Two clamp screws on the foot of a monitor arm need hiding, by something the user can lift up the post to reach them again. Take the post's axis and the foot's flat top face as datum. The screw heads are 47 mm to each side and 20 mm behind, and stand 5.2 mm high inside rings 24.6 mm across and 5 mm high. The post's socket is 46.6 mm in diameter here, with a rib at its rear 6.6 mm wide that stands out 0.5 mm. Four 3 mm holes go right through the foot's 3.5 mm top, 60 mm to each side at 10 and 26 mm ahead. The flat top runs from 53 mm behind to 47 mm ahead and 84 mm to each side, and a collar may sit 45 mm above it. It sees only hands and dust, indoors. Yearly need: 50,000.

Nothing loads this piece, so it is a thin shell: ABS, injection-moulded, with a 2 mm skin.

The 5.2 mm heads set the height. At 7.5 mm outside there is 5.5 mm inside, which clears heads and rings. The plan is 143 by 74 mm, which stays on the flat top, with cut corners and sides sloping at 20°. The rings set its rear edge. At their tops, where they are 24.2 mm across, the inside of the rear wall clears them by 1.1 mm. With the edge 1 mm further forward the gap is only 0.08 mm, but the pegs leave the cover 0.2 mm of play each way, so it can catch on the rings and sit high.

Four pegs, 2.6 mm thick in the 3 mm holes, locate it. They are loose in the holes and the cover rests by its own weight, so it lifts off without a tool. The hole is 47 mm across and has a notch for the socket's rib, so the cover can slide up the socket.

The foot of the sloping side is cut back by 0.5 mm. This leaves a nearly upright face about 1.4 mm high, which takes the gate at the front.

CAD program (FreeCAD, mm):

```python
"""Base cover."""

from math import radians, sqrt, tan
import FreeCAD as App
import Part
from FreeCAD import Vector

DRAFT = 1
LEAN = tan(radians(DRAFT))
WALL = 3.5
SKIN = 2
PEG_D, PEG_L = 3, 5
FAR = 400
BASE_H = 30
SOCKET_R, SOCKET_TOP_R, SOCKET_TOP, SOCKET_RIB = 23.3, 21.6, 75, 5
STEP_W, STEP_REAR, STEP_FRONT, STEP_H, STEP_CORNER, STEP_SLOPE, STEP_BLEND = 144, -37, 38, 7.5, 10, 20, 3.5
STEP_TOE = 0.5  # the cover's foot is blunted for its gate
STEP_PEGS = [(x, y) for x in (-60, 60) for y in (10, 26)]
POLE_D = 32


def symmetric(half):
    """An outline from its half at +x."""
    return half + [(-x, y) for x, y in half[::-1]]


def polygon_face(points):
    """A flat face from its corners."""
    return Part.Face(Part.makePolygon(points + points[:1]))


def frustum(x, y, height, slope):
    """A block with sloping sides, x and y to each side of the origin at its foot."""
    inset = height * tan(radians(slope))
    wedge = Part.makeWedge(-x, 0, -y, inset - y, inset - x, x, height, y, y - inset, x - inset)
    return wedge.rotated(Vector(0, 0, 0), Vector(1, 0, 0), 90)


def plinth(width, rear, front, corner, height, slope, edge, wall=0, blend=7):
    """A low block with cut corners and sloping sides; with wall, the room inside it."""
    x, y, corner = width / 2 - wall, (front - rear) / 2 - wall, corner - 0.6 * wall
    top = height - wall
    across = (x + y - corner) / sqrt(2)
    corners = frustum(across, across, top, slope).rotated(Vector(0, 0, 0), Vector(0, 0, 1), 45)
    block = frustum(x, y, top, slope).common(corners).Solids[0]
    block = block.translated(Vector(0, (rear + front) / 2, 0))
    block = block.makeFillet(blend - wall, [e for e in block.Edges if 0.01 < e.CenterOfMass.z < top - 0.01])
    if edge:
        rim = [e for e in block.Edges if e.CenterOfMass.z > top - 0.01]
        rim.sort(key=lambda e: e.Length, reverse=True)
        block = block.makeFillet(edge, rim)
    return block


def peg(length, play):
    """A plastic peg, hanging down; its last PEG_L has no draft, and most of that stands in a drilled hole."""
    r = (PEG_D - play) / 2
    profile = [(0, 0), (r + (length - PEG_L) * LEAN, 0), (r, PEG_L - length),
               (r, 0.6 - length), (r - 0.3, -length), (0, -length)]
    face = polygon_face([Vector(x, 0, z) for x, z in profile])
    return face.revolve(Vector(0, 0, 0), Vector(0, 0, 1), 360)


def socket_rib(grown=0):
    half = SOCKET_RIB / 2 + grown
    outline = symmetric([(half + 60 * LEAN, SOCKET_TOP - 60), (half - 60 * LEAN, SOCKET_TOP + 60)])
    slab = polygon_face([Vector(x, -FAR, z) for x, z in outline]).extrude(Vector(0, 2 * FAR, 0))
    profile = [(-SOCKET_R - 0.5 - grown, BASE_H), (-SOCKET_TOP_R - 0.5 - grown, SOCKET_TOP - 1),
               (-POLE_D / 2 - 2, SOCKET_TOP - 1), (-POLE_D / 2 - 2, BASE_H)]
    rib = polygon_face([Vector(-FAR, y, z) for y, z in profile]).extrude(Vector(2 * FAR, 0, 0))
    return rib.common(slab)


shape = STEP_W, STEP_REAR, STEP_FRONT, STEP_CORNER, STEP_H, STEP_SLOPE
toe = plinth(STEP_W - 2 * STEP_TOE, STEP_REAR + STEP_TOE, STEP_FRONT - STEP_TOE, STEP_CORNER,
             2 * STEP_H, DRAFT, 0, blend=STEP_BLEND)
hole = Part.makeCylinder(SOCKET_R + 0.2, 2 * STEP_H)
cover_peg = peg(STEP_H - SKIN + WALL + 0.5, 0.4)
pegs = [cover_peg.translated(Vector(x, y, STEP_H - SKIN)) for x, y in STEP_PEGS]

result = plinth(*shape, 1.5, blend=STEP_BLEND)
result = result.common(toe)
result = result.cut(plinth(*shape, 0.5, SKIN, STEP_BLEND))
result = result.cut(hole)
result = result.cut(socket_rib(0.4).translated(Vector(0, 0, -BASE_H - 1)))
result = result.multiFuse(pegs).removeSplitter()

Part.show(result)
```
